We need the piece behind the arm's console on a hand-pushed robot cart. It backs the two push grips and keeps six hoses of up to 14 mm apart and in place.

The datum is the column's axis and the underside of the console; y points to the rear.
- Two steel lugs hang under the console. Their outer faces are at x = ±115.5. They run from y = 144 to 176 and 32 mm down.
- Each lug is 19 mm thick and has an M10 thread right through it along x, at y = 160 and 15.5 mm below the datum.
- The grips have a 24 mm foot and a 20 mm M10 stud, and point outward.
- The console is 230 mm wide, and its rear edge is at y = 192. The hoses rise behind it and are laid in from above.

Each grip is pushed or pulled with up to 150 N. There is oil mist and daily handling. 250 a year.

One sheet can do both jobs: a back plate for the hoses, with an arm bent forward at each side to the lugs. It is laser cut from 3.42 mm S235, bent, welded to the lugs and powder coated.

The arms' inner faces are 231 mm apart, so they lie flat on the lugs. Each has an 11 mm hole on the thread's axis. The grip's foot clamps the sheet against the lug, and 16.6 mm of stud is left for the thread, so the push goes into the lug and not into the bend. The arms taper from 96 mm at the back plate to 33 mm at the tip, which still carries the 24 mm foot.

The back plate is 96 mm high and leans 11° toward the column. Six notches, 15 mm wide and 22 deep, are open at the top, so a hose goes in without being unplugged. At a pitch of 34 mm they leave 19 mm of metal between them.

The model, in build123d:

```python
"""Handle bracket. The notched plate behind the console, which also takes hoses. Here z counts from the floor, and the console's underside is at z = 1063.47."""

import math
from build123d import *

SHEET_T = 3.42
CAB_W = 550
CONSOLE_W = 230
GRIP_Y = 160
GRIP_Z = 1048
COMB_Y, COMB_LOW, COMB_H, COMB_LEAN, NOTCHES, NOTCH_PITCH = 240, 995, 96, 11, 6, 34
METRIC = {1.6: (0.35, 1.8, 1.5, 3), 2: (0.4, 2.4, 1.5, 3.8), 2.5: (0.45, 2.9, 2, 4.5), 3: (0.5, 3.4, 2.5, 5.5), 4: (0.7, 4.5, 3, 7), 5: (0.8, 5.5, 4, 8.5), 6: (1, 6.6, 5, 10), 8: (1.25, 9, 6, 13), 10: (1.5, 11, 8, 16), 12: (1.75, 13.5, 10, 18)}


def bevelled(corners):
    """An outline from (x, y) corners; a third number chamfers that corner."""
    out = []
    for before, corner, after in zip([corners[-1], *corners], corners, [*corners[1:], corners[0]]):
        here = Vector(corner[:2])
        out += [here + (Vector(other[:2]) - here).normalized() * corner[2] for other in (before, after)] if len(corner) > 2 else [here]
    return [(p.X, p.Y) for p in out]


def half_section(corners):
    with BuildSketch(Plane.XZ) as half:
        Polygon(*bevelled([(d / 2, *rest) for d, *rest in corners]), align=None)
    return half.sketch


def turned(*corners, mode=Mode.ADD):
    """Revolves a half section about z: corners are (diameter, z) or (diameter, z, chamfer)."""
    return revolve(half_section(corners), Axis.Z, mode=mode)


def cut_at(spots, *corners):
    """Takes a turned shape out at each spot."""
    cutter = turned(*corners, mode=Mode.PRIVATE)
    add([spot * cutter for spot in spots], mode=Mode.SUBTRACT)


def clear(m):
    return METRIC[m][1]


def facing(point, way):
    return Plane(point, z_dir=way).location


def pierce(spots, d, depth):
    """Cut or cored holes."""
    cut_at(spots, (0, 0.5), (d, 0.5), (d, -depth - 0.5), (0, -depth - 0.5))


def outline(plane, corners):
    """A sketch through (x, y) corners; a third number rounds that corner."""
    with BuildSketch(plane) as shape:
        Polygon(*[c[:2] for c in corners], align=None)
        for x, y, radius in (c for c in corners if len(c) > 2):
            fillet(shape.vertices().sort_by_distance((x, y, 0))[0], radius)
    return shape.sketch


def plate(plane, corners, thickness, mode=Mode.ADD):
    return extrude(outline(plane, corners), abs(thickness), dir=plane.z_dir * math.copysign(1, thickness), mode=mode)


def fold(plane, start, end, t, angle=90, corners=(), radius=None):
    """A bend, of radius t unless one is given, along the plane's x, from start to end, with its flange. The plane is the sheet's inner face and its y points over the edge; gives the flange's inner face."""
    edge = outline(Plane(plane.origin, x_dir=plane.x_dir, z_dir=-plane.y_dir), [(start, -t), (end, -t), (end, 0), (start, 0)])
    revolve(edge, Axis(plane.origin + plane.z_dir * (radius or t), plane.x_dir), angle)
    flange = folded(plane, radius or t, angle)
    if corners:
        plate(flange, corners, -t)
    return flange


def folded(plane, radius, angle=90):
    return Plane(plane.location * Pos(0, 0, radius) * Rot(angle, 0, 0) * Pos(0, 0, -radius))


def mirrored(corners):
    """A whole outline from its +x half."""
    return [*corners, *[(-x, *rest) for x, *rest in reversed(corners)]]


def on_side(points, side=1, x=CAB_W / 2):
    return [facing((side * x, y, z), (side, 0, 0)) for y, z in points]


COMB_HALF = CONSOLE_W / 2 + 0.5
COMB = Plane(Pos(0, COMB_Y - SHEET_T, COMB_LOW) * Rot(90 + COMB_LEAN, 0, 0))

t, half, back = SHEET_T, COMB_HALF - SHEET_T, COMB
pivot = back.to_local_coords(Vector(0, GRIP_Y, GRIP_Z))
with BuildPart() as bracket:
    plate(back, mirrored([(half, 0), (half, COMB_H)]), -t)
    with BuildSketch(back):
        with Locations((0, COMB_H)), GridLocations(NOTCH_PITCH, 0, NOTCHES, 1):
            SlotOverall(44, 15, rotation=90)
    extrude(amount=-t, mode=Mode.SUBTRACT)
    for side in (1, -1):
        edge = Plane(back.location * Pos(side * half, 0, 0) * Rot(0, 0, -90 * side))
        u, v = -side * pivot.Y, pivot.Z - t
        fold(edge, *sorted((0, -side * COMB_H)), t, corners=[(0, 0), (0, 14, 5), (u + side * 15, v + 18, 14), (u - side * 18, v + 18, 14), (-side * COMB_H, 14, 5), (-side * COMB_H, 0)])
        pierce(on_side([(GRIP_Y, GRIP_Z)], side, COMB_HALF + t), clear(10), t)

result = bracket.part
```
